Two lifting chains run over sprockets on top of a hollow column, and their free ends hang inside it. Design the weight that keeps both ends taut, with at least 150 N on each. The chains hang 280 mm apart, symmetrically about the column's middle, and end in M16 anchor bolts with 24 mm of thread below a lock nut. The weight travels 7 m between two upright channels, whose backs are 478 mm apart inside; each channel is 54 mm wide inside. It is lowered in from above through a slot of 480 × 56 mm. At the lowest point 600 mm are free below the anchors. Yearly need: 40.

Two pulls of 150 N ask for at least 31 kg. The slot and the channels already fix a flat, upright slab, so the height is what sets the mass. A plate of 474 × 200 × 50 mm weighs 37 kg and pulls with 182 N on each chain.

The plate runs with 2 mm of play at each end and on each face. That is enough for a flame-cut edge and for channels welded into a long column, and the slab cannot turn out of its guides.

S235 plate is the cheapest dense material that also takes a thread. Cast iron would need a pattern for 40 pieces a year. The only machining is two M16 threads in the top edge, 140 mm either side of the middle and centred in the thickness. They are 28 mm deep, so the 24 mm studs don't reach the end of the thread. Their lock nuts tighten on the edge once the two chains are set alike.

CAD program (FreeCAD, mm):

```python
"""Tail weight. Keeps the chains' tails on the sprockets. Drawn lying on one face; y points up in use."""

import FreeCAD as App
import Part
from FreeCAD import Vector

BACK = Vector(0, 1, 0)
BOTH = (-1, 1)
PITCH = {3: 0.5, 4: 0.7, 5: 0.8, 6: 1, 8: 1.25, 10: 1.5, 12: 1.75, 16: 2, 20: 2.5}
CHAIN_X = 140
WEIGHT = (474, 200, 50)
ANCHOR_D = 16
ANCHOR_STUD = 24


def holes(body, d, points, depth, face):
    """Holes from points on a face, to a flat floor or right through."""
    for p in points:
        body = body.cut(Part.makeCylinder(d / 2, depth, p, -face))
    return body


def drilled(body, d, points, depth, face):
    """Blind holes that end in the drill's point."""
    body = holes(body, d, points, depth, face)
    for p in points:
        body = body.cut(Part.makeCone(d / 2, 0, 0.3 * d, p - face * depth, -face))
    return body


def tapped(body, d, points, depth, face):
    """Blind threads, drilled three pitches deeper."""
    body = holes(body, d, points, depth, face)
    return drilled(body, round(d - PITCH[d] + 0.01, 1), points, depth + 3 * PITCH[d], face)


def plate(length, width, t):
    return Part.makeBox(length, width, t, Vector(-length / 2, -width / 2, 0))


part = plate(*WEIGHT)
part = tapped(part, ANCHOR_D, [Vector(s * CHAIN_X, WEIGHT[1] / 2, WEIGHT[2] / 2) for s in BOTH], ANCHOR_STUD + 4, BACK)

result = part
Part.show(result)
```
